- Turning part of a motor's optical encoder: it joins the code disc to the motor shaft.
- Datum: the large end of the shaft's taper, z = 0, positive toward the shaft's tip.
- Shaft: 1:10 taper, 9 mm across at z = 0, tip at z = 15, with an M4 thread for a centre screw.
- Bearings: two 12 x 21 x 5, at z = 2.6 to 7.6 and 9.6 to 14.6. A press fit would bind their thin rings; the inner ones are 14.9 mm outside.
- Glass disc: 35 mm across, 12 mm bore, at z = 16.6 to 17.6. It is shifted under a camera until it runs true, then glued.
- A fixed board with a 13 mm hole starts at z = 18.8.
- The encoder must come off the shaft for service without a puller.
- Speed to 5000 rpm; 6,000 a year.

A 1:10 taper centres itself but also locks, because its slope of 0.05 a side is below the friction. The hub therefore needs its own way off. Its 3 mm floor has an M5 thread with a 4.2 mm core. The M4 centre screw passes straight through; for service an M5 screw goes in and pushes against the shaft's tip.

Free-cutting brass turns cleanly. Journal and taper are cut in one chucking, so they share an axis.

The journal is 11.97 mm, with 0.03 mm for glue. A 14.2 mm step touches only the bearing's inner ring. Beyond it a 22 mm flange backs the disc, and an 11.6 mm nose leaves the disc 0.4 mm to be centred in.

The wall is only 1.5 mm at the taper's mouth. At 1.2 N m the screw pulls about 1,500 N and swells the journal by some 0.004 mm; more would load the bearings.

CAD program (OpenSCAD, mm):

```openscad
// Encoder hub. Here z = 0 is the end of the nose, under the centre screw's head, and z rises toward the motor; the brief's z is 19.1 minus this one.

$fn = 96;

COVER_H = 37.5;
BARRIER_T = 3;
GASKET_T = 1;
Z_BARRIER = COVER_H + GASKET_T;
Z_PLATE = Z_BARRIER + BARRIER_T;
SMALL_BEARING = [12, 21, 5];
TAIL_D = 9;
TAIL_TAPER = 1 / 10;
SLEEVE_L = 4;
FLEXURE_T = 0.3;
BASE_PAD = 0.8;
BASE_LIP = 1;
SPACER_L = 2;
DISC_T = 1;
DISC_PLAY = 0.4;
DISC_SEAT_D = 22;
HUB_STEP = 0.5;
HUB_FLANGE_T = 1.5;
HUB_NOSE = 2.5;
JACK_D = 5;  // the hub's screw passes through this thread, in which an M5 screw lifts the encoder off its taper
BOND_PLAY = 0.03;  // the thin rings of its bearings are bonded under preload, since a press would bind them
Z_BASE = Z_PLATE - SLEEVE_L - FLEXURE_T;
BASE_SEAT = -BASE_PAD - BASE_LIP;
BASE_END = BASE_SEAT - 2 * SMALL_BEARING[2] - SPACER_L;
Z_DISC = Z_BASE + BASE_END - HUB_STEP - HUB_FLANGE_T - DISC_T;
Z_HUB = Z_DISC + DISC_T - HUB_NOSE;
Z_HUB_TOP = Z_BASE + 0.8;

// The radius of the tail, and of the hub's bore, at this depth in the hub.
function taper(depth) = (TAIL_D - depth * TAIL_TAPER) / 2;

// Rounds the inner corners of an outline and keeps its outer ones sharp.
module round_inner(r) {
    offset(r = -r) offset(delta = r) children();
}

HUB_L = Z_HUB_TOP - Z_HUB;
HUB_R = (SMALL_BEARING[0] - BOND_PLAY) / 2;
HUB_FLOOR = 3;
HUB_FILLET = 0.25;
HUB_SHOULDER = HUB_NOSE + HUB_FLANGE_T + HUB_STEP;
HUB_TOP = [
    [HUB_R - 0.3, HUB_L],
    [HUB_R, HUB_L - 0.5],
    [HUB_R, HUB_SHOULDER],
    [HUB_R + 1.1, HUB_SHOULDER],
    [HUB_R + 1.1, HUB_SHOULDER - HUB_STEP],
    [DISC_SEAT_D / 2, HUB_SHOULDER - HUB_STEP]
];
DISC_PILOT_R = (SMALL_BEARING[0] - DISC_PLAY) / 2;
HUB_UNDER = [
    [DISC_SEAT_D / 2, HUB_NOSE],
    [DISC_PILOT_R, HUB_NOSE],
    [DISC_PILOT_R, 0.3],
    [DISC_PILOT_R - 0.3, 0]
];
// The tapped hole through the floor, with its mouth chamfered.
HUB_JACK = [
    [JACK_D / 2 + 0.25, 0],
    [JACK_D / 2, 0.25],
    [JACK_D / 2, HUB_FLOOR]
];
HUB_BORE = [
    [taper(HUB_L - HUB_FLOOR), HUB_FLOOR],
    [taper(0.3), HUB_L - 0.3],
    [taper(0) + 0.3, HUB_L]
];

module hub() {
    rotate_extrude()
        round_inner(HUB_FILLET)
            polygon(concat(HUB_TOP, HUB_UNDER, HUB_JACK, HUB_BORE));
}

hub();
```
